- Covers a status lamp at the outer end of each motor pod on a drone, and spreads its light so that a pilot sees it from the side as well.
- Datum: the pod's outer face, x = 0 with x outward; pod middle, y = 0; the pod's seam, z = 0.
- The face has a window from the seam down to z = -25, about 52 mm wide at its sill and 56 mm at the seam. Plastic surrounds it at the sides and below. The flat of the face has slanted lower corners, from y = 31, z = -29 to y = 37, z = -23 on each side, and rounds away beyond them with a radius of 6 mm.
- A bumper covers the face down to z = -9.5 and stands out 25 mm.
- The lamp, 32 mm wide, shines from behind the window between z = -24 and -15. It is potted and the pod is vented, so the lens need not be watertight.
- Knocks, rain, sun, hosing, drifting crop spray. No screws should show.
- 12,000 a year.

Light has to leave sideways too, so a flat pane won't do. The lens is a shallow cap that stands 11 mm out, with slanted flanks, moulded in opal polycarbonate 2 mm thick. The opal grade spreads the light of the small lamp over the whole cap, and polycarbonate takes knocks. It must be a UV-stabilised grade, as plain polycarbonate yellows and turns brittle in the sun. Solvents in crop sprays can crack polycarbonate under stress, so glued lenses have yet to be tried with the sprays before release. At 11 mm it stays well behind the bumper, which meets an obstacle first.

The cap is 74 mm wide and runs from z = -10 to -29. Its rim lands on solid plastic beside and below the window, at least 2 mm outside the opening, and is glued there, so no screws show. The two lower corners are cut off at 45 degrees, 7 mm along each side, which keeps the rim 0.7 mm inside the slanted corners of the flat. Corners that were only rounded would overhang the flat by up to 2.6 mm, and their outer edge would stand 0.6 mm clear of the rounded face. For the glue, a neutral-cure silicone that suits polycarbonate will do. The upper edge crosses the window and closes up to the bumper with 0.5 mm between them.

The open back and slanted sides let it leave a plain two-part mould.

CAD program (FreeCAD, mm):

```python
"""Lamp lens."""

import math
import FreeCAD as App
import Part
from FreeCAD import Vector


def slope(angle):
    return math.tan(math.radians(angle))


WALL = 2  # of mouldings
LENS_Z, LENS_HALF, LENS_OUT = (-29, -10), 37, 11
LENS_CORNER = 7  # cut off the lower corners, so that the rim stays on the flat of the pod's face


def trim(shape, point, normal):
    """Cuts off all that lies beyond the point along the normal."""
    beyond = Part.makeBox(600, 600, 400, Vector(-300, -300, 0))
    beyond.Placement = App.Placement(Vector(point), App.Rotation(Vector(0, 0, 1), Vector(normal)))
    return shape.cut(beyond)


def faceted(facets, radius, inset=0, across=0):
    """A body bounded by facets (point, outward normal) and their mirror images across an axis, with round edges."""
    body = Part.makeBox(200, 200, 200, Vector(-100, -100, -100))
    for point, normal in facets:
        for side in (1, -1) if normal[across] else (1,):
            p, n = (Vector(*(v * side if k == across else v for k, v in enumerate(w))) for w in (point, normal))
            n.normalize()
            body = trim(body, p - n * radius, n)
    rounded = body.Solids[0].makeOffsetShape(radius - inset, 1e-4, join=0)
    return Part.makeSolid(rounded.Shells[0])


def beak_cap(half, heights, out, inset):
    """A faceted cap on the pod's outer face, which is x = 0."""
    return faceted([((-20, 0, 0), (-1, 0, 0)), ((out, 0, 0), (1, 0, 0)), ((out, half * 0.4, 0), (1, out / 60, 0)), ((0, half, 0), (0.3, 1, 0)),
                    ((0, 0, heights[1]), (0.14, 0, 1)), ((0, 0, heights[0]), (0.06, 0, -1)),
                    ((0, half, heights[0] + LENS_CORNER), (0.3, 1, -1))], 4, inset, across=1)


lens = trim(beak_cap(LENS_HALF, LENS_Z, LENS_OUT, 0), (0, 0, 0), (-1, 0, 0))
lens = lens.cut(beak_cap(LENS_HALF, LENS_Z, LENS_OUT, WALL))

result = lens
Part.show(result)
```
